This tube keeps the electronics of a seabed beacon dry at 8 MPa for ten years, and its bare outside is one pole of the sensor that notices the surface. A plug closes each end, with the two shoulders 290 mm apart. Each plug is 52.5 mm in diameter for the first 10.5 mm, then 50.94 mm to its end at 30 mm, with two 3 mm O-rings in grooves of 46 mm root diameter at 18 and 25 mm. Three M3 screws hold it, 7 mm from the shoulder. Inside lies a chassis 46 mm in diameter. A float of 61.5 mm bore slides over the tube and is carried by an 8 mm thick split collar, centred 167 mm from the lower end, which must not turn. 12 are needed a year.

A bare conducting surface in seawater for ten years points to titanium. I start from drawn grade 2 tube, 60 × 6 mm: it passes the float, and its 48 mm bore takes the chassis. Only the ends need boring.

Each seal seat is bored to 51 mm. With a 46 mm groove root the O-ring is squeezed from 3 to 2.5 mm, about 17%. The first 11 mm is wider, 52.6 mm, so the 52 mm rings pass the screw holes without touching their edges. A taper then leads them into the seat.

Two milled flats, 56 mm apart and 8.6 mm wide, take the collar and stop it turning. They leave the thinnest dry wall, 4 mm. Treated as a full ring, it sees 2 × 8 × 28²/(28² − 24²) = 60 MPa, against a yield of about 275 MPa. The screw holes are countersunk so the float slides over the heads.

CAD program (FreeCAD, mm):

```python
"""Case."""

from math import cos, radians, sin
import FreeCAD as App
import Part
from FreeCAD import Vector


def sind(angle):
    return sin(radians(angle))


def cosd(angle):
    return cos(radians(angle))


CASE_D, CASE_WALL, CASE_L, CASE_SEAT, CAP_T, SPIGOT_L = 60, 6, 290, 51, 6, 30  # the seats clean up in tube whose wall is 0.75 off
CASE_STEP, CASE_STEP_L = 52.6, 11  # wider than the O-rings, which pass the screw holes untouched
CASE_SCREW_AT = 7
CASE_SCREWS = (30, 150, 270)
CASE_SCREW_SINK = 0.3
FLOAT_H = 155
FLOAT_Z = 18
COLLAR_W = 8
COLLAR_PLAY = 0.3
CASE_FLATS = 56


def polar(r, angle, z=0):
    return Vector(r * cosd(angle), r * sind(angle), z)


def turned(profile):
    """A profile of (r, z) revolved about z."""
    points = [Vector(r, 0, z) for r, z in profile]
    face = Part.Face(Part.makePolygon(points + points[:1]))
    return face.revolve(Vector(0, 0, 0), Vector(0, 0, 1), 360)


CLEAR = {3: 3.4, 4: 4.5, 5: 5.5, 6: 6.6, 8: 9}
SUNK_HEAD = 2.24  # ISO 10642 head, in diameters
CASE_MOUTH = [(CASE_STEP / 2 + 0.5, 0), (CASE_STEP / 2, 1), (CASE_STEP / 2, CASE_STEP_L), (CASE_SEAT / 2, CASE_STEP_L + 3), (CASE_SEAT / 2, SPIGOT_L + 1),
              (CASE_D / 2 - CASE_WALL, SPIGOT_L + 2)]
CASE_HOLES = [(polar(CASE_D / 2, angle, z), polar(-1, angle)) for z in (CASE_SCREW_AT, CASE_L - CASE_SCREW_AT) for angle in CASE_SCREWS]
FLAT_Z, FLAT_W = FLOAT_Z + FLOAT_H - CAP_T, COLLAR_W + 2 * COLLAR_PLAY

case = turned([(CASE_D / 2, 0), (CASE_D / 2, CASE_L), *[(r, CASE_L - z) for r, z in CASE_MOUTH], *reversed(CASE_MOUTH)])

# 90 degree countersinks, each cone starting 1 mm outside the tube
sink_r = SUNK_HEAD * 1.5 + CASE_SCREW_SINK + 1
for at, way in CASE_HOLES:
    hole = Part.makeCylinder(CLEAR[3] / 2, 2 * CASE_WALL, at, way)
    sink = Part.makeCone(sink_r, 0, sink_r, at - way, way)
    case = case.cut(hole.fuse(sink))

for x in (CASE_FLATS / 2, -CASE_FLATS / 2 - CASE_WALL):
    case = case.cut(Part.makeBox(CASE_WALL, CASE_D, FLAT_W, Vector(x, -CASE_D / 2, FLAT_Z - FLAT_W / 2)))

result = case.removeSplitter()
Part.show(result)
```
